A swinging arm carries three nozzles over the centre of a spinning wafer and parks them beside it; 30 are needed a year. From its pivot axis, which stands 280 mm from the spin axis, it seats on a shaft flange 38 mm across with four M4 threads on a 29 mm circle, at 45° to the arm, and a 12 mm bore for three tubes, takes the tubes' PTFE bush, 12.08 mm across and pressed in on the pivot axis, a tube guide with an M4 thread at 150 mm, and at 280 mm a nozzle head with a 15.9 mm spigot and two M4 threads 26 mm apart along the arm, the head reaching 18 mm beyond its centre. Liquid must land within 2 mm of the wafer's centre, a 300 mm wafer needs 20 mm free beside it when the arm is parked 42° off centre, 2.38% TMAH drips on the arm, and a hand leaning on its end with 50 N may leave no lasting bend.

The arm must stay slim for loading yet take a careless hand. I laser cut it from 6 mm 316L plate, which resists developer, ream the holes for the nozzle head and the tubes' bush, and polish it.

When parked, the arm's centre line passes 280 x sin 42° = 187 mm from the spin axis. With the wafer's 150 mm and half the arm's 22 mm width taken off, 26 mm stays free.

The arm is 298 mm long, just enough to carry the whole head. A hand at its end bends it most where the hub's fillets run out, 270 mm away: 50 x 270 / (22 x 6² / 6) = 102 MPa, below the yield of about 170 MPa. The 15 mm fillets lead this load into a 46 mm hub, which covers the shaft's flange.

The head's hole is 16 mm, so the spigot has only 0.1 mm of play against the 2 mm allowed at the wafer. The hub's screws are countersunk. A slot 78 mm long and 8 mm wide lies between guide and head.

CAD program (FreeCAD, mm):

```python
"""Dispense arm."""

import math
import FreeCAD as App
import Part
from FreeCAD import Vector

SIDES = (-1, 1)
CLEAR = {3: 3.4, 4: 4.5, 5: 5.5, 6: 6.6}  # clearance holes
COUNTERSINK = 2.24
ARM_REACH = 280
ARM_SHAFT_BORE = 12
ARM_Z, ARM_W, ARM_HUB, ARM_BOLTS = (984, 990), 22, 46, 29
HEAD, HEAD_SPIGOT, HEAD_SCREWS = (36, 20, 24), (16, 24), 26
GUIDE_AT = 150


def polar(radius, angle):
    return radius * math.cos(math.radians(angle)), radius * math.sin(math.radians(angle))


def circle_of(diameter, count, start=45):
    return [polar(diameter / 2, start + 360 * k / count) for k in range(count)]


def corners(along, across, at=(0, 0)):
    """Four places on a rectangle, or two if one side is 0."""
    return sorted({(at[0] + a * along / 2, at[1] + b * across / 2) for a in SIDES for b in SIDES})


def mid(pair):
    return (pair[0] + pair[1]) / 2


def rod(d, z0, z1, at=(0, 0)):
    return Part.makeCylinder(d / 2, z1 - z0, Vector(at[0], at[1], z0))


def holes(places, d, z0, z1):
    return [rod(d, z0, z1, place) for place in places]


def countersunk(places, m, depth):
    """Holes for ISO 10642 screws, running down from each place."""
    down = Vector(0, 0, -1)
    sink = COUNTERSINK * m / 2
    tools = []
    for place in places:
        top = Vector(*place)
        hole = Part.makeCylinder(CLEAR[m] / 2, depth, top, down)
        tools.append(hole.fuse(Part.makeCone(sink, 0, sink, top, down)))
    return tools


def line(start, end):
    return Part.LineSegment(Vector(*start), Vector(*end)).toShape()


def arc(start, through, end):
    return Part.Arc(Vector(*start), Vector(*through), Vector(*end)).toShape()


def slot(travel, d, z0, z1, at=(0, 0)):
    x0, x1 = at[0] - travel / 2, at[0] + travel / 2
    y0, y1 = at[1] - d / 2, at[1] + d / 2
    outline = Part.Wire([
        line((x0, y0, z0), (x1, y0, z0)),
        arc((x1, y0, z0), (x1 + d / 2, at[1], z0), (x1, y1, z0)),
        line((x1, y1, z0), (x0, y1, z0)),
        arc((x0, y1, z0), (x0 - d / 2, at[1], z0), (x0, y0, z0)),
    ])
    return Part.Face(outline).extrude(Vector(0, 0, z1 - z0))


def arm_outline(length, end_radius, neck_radius):
    """Round hub running into a straight arm with rounded end corners."""
    hub, half = ARM_HUB / 2, ARM_W / 2
    # centre of the neck fillet, tangent to the hub and to the arm's side
    cy = half + neck_radius
    cx = math.sqrt((hub + neck_radius) ** 2 - cy ** 2)
    angle = math.degrees(math.atan2(cy, cx))
    hx, hy = polar(hub, angle)
    nx, ny = polar(neck_radius, mid((180 + angle, 270)))
    nx, ny = cx + nx, cy + ny
    x_end, y_end = length - end_radius, half - end_radius
    ex, ey = polar(end_radius, 45)
    ex, ey = x_end + ex, y_end + ey

    return Part.Wire([
        arc((hx, hy, 0), (-hub, 0, 0), (hx, -hy, 0)),
        arc((hx, -hy, 0), (nx, -ny, 0), (cx, -half, 0)),
        line((cx, -half, 0), (x_end, -half, 0)),
        arc((x_end, -half, 0), (ex, -ey, 0), (length, -y_end, 0)),
        line((length, -y_end, 0), (length, y_end, 0)),
        arc((length, y_end, 0), (ex, ey, 0), (x_end, half, 0)),
        line((x_end, half, 0), (cx, half, 0)),
        arc((cx, half, 0), (nx, ny, 0), (hx, hy, 0)),
    ])


t = ARM_Z[1] - ARM_Z[0]
length = ARM_REACH + HEAD[0] / 2
arm = Part.Face(arm_outline(length, 3, 15)).extrude(Vector(0, 0, t))

cuts = [rod(ARM_SHAFT_BORE, 0, t)]
cuts += countersunk([(x, y, t) for x, y in circle_of(ARM_BOLTS, 4)], 4, t)
cuts += holes([(ARM_REACH, 0)], HEAD_SPIGOT[0], 0, t)
cuts += holes(corners(HEAD_SCREWS, 0, (ARM_REACH, 0)) + [(GUIDE_AT, 0)], CLEAR[4], 0, t)
cuts.append(slot(70, 8, 0, t, (mid((GUIDE_AT, ARM_REACH)), 0)))

result = arm.cut(cuts)
Part.show(result)
```
